- A low-voltage panel of about 450 kg is lowered into its kiosk by crane, on four eye bolts with upright slings. This part takes two of the eyes and passes their pull to the panel's sides.
- The sides' inner faces are 1346 mm apart. From the left one, the eyes stand at 43 and 1303 mm.
- Eye bolts: M12, with a 20.5 mm shank. A removable 2 mm top sheet lies between their collars and this part. The shank should not stick out below.
- Worst load: two of the four slings carry everything, so one eye takes 450 x 9.81/2 = 2.2 kN.
- Room: at most 15 mm to either side of the line through the eyes.
- Indoor air, dry.
- Quantity: 120 a year.

The top sheet is thin and comes off, so a solid bar spans the panel beneath it and is welded to both sides. S235 flat bar, 25 x 20 mm, needs only sawing to 1346 mm and two tapped holes.

The weakest section is at an eye, where the M12 hole leaves 13 mm of the width. With one eye loaded, the moment there is 2.2 kN x 43 x 1303/1346 = 92 N m. The section has 13 x 20²/6 = 867 mm³, so the stress is 106 MPa against a yield of 225 at this thickness.

The 20 mm depth also suits the eye bolt: after the 2 mm sheet, 18.5 mm of shank is in the thread and none comes through. The 25 mm width stays inside the 30 mm available and leaves 6.5 mm of steel on each side of the thread.

CAD program (CadQuery, mm):

```python
"""Lifting bar."""

import cadquery as cq

SKIN_T = 2
FEEDER_PITCH = 225
FEEDERS = 6
PANEL_W = FEEDERS * FEEDER_PITCH
PANEL_IN_W = PANEL_W - 2 * SKIN_T
EYE_IN = 45
LIFTING_BAR = (25, 20)


def both(half):
    return (-half, half)


def make_lifting_bar():
    """Spans the panel, and hands the pull of two eye bolts to its sides.
    x = 0 lies midway between the sides, 673 from the left one's inner face."""
    wide, t = LIFTING_BAR
    return (
        cq.Workplane("XY")
        .rect(PANEL_IN_W, wide)
        .extrude(t)
        .pushPoints([(x, 0) for x in both(PANEL_W / 2 - EYE_IN)])
        .circle(12 / 2)
        .cutThruAll()
    )


result = make_lifting_bar()
```
